A powered glove bends each finger by a cloth strip along its back. This piece ties the finger to that strip just behind the last joint, so that the finger follows when the strip straightens.

The finger is up to 18 mm wide and 16 mm deep, and about 22 mm of its length is free here. The strip is 25 mm wide and lies on the back of the finger. A fingertip pocket begins at the band's front line; its edge leans 2 mm forward at the palm side. The finger curls at that line, so nothing may bunch there.

Straightening pulls the finger against this piece with about 5 N. It lies on bare skin, often for an hour. Four go into each glove, 80,000 a year.

Skin contact and varied fingers call for something soft that gives, so the band is 2 mm neoprene cloth. It is cut flat on a steel-rule die and overlocked to the strip's edges.

Sewn up, it is a half round 20 mm across under two straight 8 mm walls, which leaves 20 x 18 mm clear. Outside it measures 24 mm, so the 25 mm strip stands 0.5 mm past it on each side for the seam.

The band is 18 mm long all the way round. Both edges lean back by 2 mm at the palm. With the pocket's own lean, that opens a 4 mm slit under the joint, which closes as the finger curls, while the two pieces still meet at the strip. The pull of 5 N spreads over about 20 x 18 mm, or 0.014 MPa on the skin.

CAD program (FreeCAD, mm):

```python
"""Pocket band."""

import math
import FreeCAD as App
import Part
from FreeCAD import Vector

CLOTH = 2
FINGER_ROOM = 20
POCKET_WALL = 8
BAND_L = 18
SLIT = 4


def along_round(end, angle):
    """An end of a half round is (x at its walls, what it gains at the bottom)."""
    return end[0] + end[1] * math.sin(math.radians(angle))


def trough(room, ends, tops):
    """A half round under z = 0 between its two ends, and two walls with their upper corners at x = tops."""
    inner, outer = room / 2, room / 2 + CLOTH
    sections = []
    for angle in range(0, 181, 15):
        start, end = (along_round(e, angle) for e in ends)
        c, s = math.cos(math.radians(angle)), math.sin(math.radians(angle))
        points = [
            Vector(x, -r * c, -r * s)
            for x, r in ((start, outer), (end, outer), (end, inner), (start, inner))
        ]
        sections.append(Part.makePolygon(points + points[:1]))
    half_round = Part.makeLoft(sections, True, False)

    walls = []
    for y in (-outer, inner):
        points = [Vector(x, y, 0) for x, _ in ends]
        points += [Vector(x, y, POCKET_WALL) for x in tops[::-1]]
        profile = Part.Face(Part.makePolygon(points + points[:1]))
        walls.append(profile.extrude(Vector(0, CLOTH, 0)))
    return half_round.multiFuse(walls).removeSplitter()


def band_cut(room):
    return dict(room=room, ends=((-BAND_L, -SLIT / 2), (0, -SLIT / 2)), tops=(-BAND_L, 0))


result = trough(**band_cut(FINGER_ROOM))
Part.show(result)
```
